- Keeps a tightened bolt from crushing the box tube that it passes through, in the frame of a gym machine.
- The tube is S355, 38.1 mm across in the bolt's direction, with 3 mm walls. Both walls have a 22.5 mm hole on the bolt's axis.
- The bolt is M12, tightened to about 30 kN. It needs some play to line up with the next part.
- Washers, end plates and bearing housings lie on the tube's faces, which must be flat when the frame is finished. The housings have 16 mm bolt holes, the washers and end plates 13 mm.
- It must stay in place when the bolt is out.
- 20 per machine, 6000 a year.

A length of thick-walled tube carries the clamping force from face to face. I take 22.225 mm tube with 4 mm wall in S355, an easy fit in the 22.5 mm hole. The bore of 14.2 mm gives the M12 bolt 2.2 mm of play. The section is 229 mm², so 30 kN makes 131 MPa.

It is as long as the tube is wide, 38.1 mm, and is welded into both walls. For that, each outer end has a 2 mm chamfer. The weld fills it and is ground flush, which leaves the faces flat. Under a washer or an end plate, the 102 mm² left at the end would see 294 MPa even without the weld metal, under the yield of 355. Under a bearing housing the weld is needed: the 16 mm hole leaves only 60 mm² of that end, which would see about 500 MPa. With the weld, 187 mm² bears there, at about 160 MPa.

At 6000 a year, chamfering and parting off from drawn tube is quick work on a lathe. The pieces are tumbled, and coated with the frame.

The model, in OpenSCAD:

```openscad
// Spacer.

$fn = 96;

WIDE = 38.1;
SPACER_D = 22.225;
SPACER_WALL = 4;
WELD_CHAMFER = 2;  // on both outer edges of the spacer, which is welded into both walls of its tube; the weld fills it and is ground flush

// pipe along z, with both outer edges chamfered
module pipe(d, bore, length, chamfer) {
    rotate_extrude()
        polygon([
            [bore / 2, 0],
            [d / 2 - chamfer, 0],
            [d / 2, chamfer],
            [d / 2, length - chamfer],
            [d / 2 - chamfer, length],
            [bore / 2, length]
        ]);
}

pipe(SPACER_D, SPACER_D - 2 * SPACER_WALL, WIDE, WELD_CHAMFER);
```
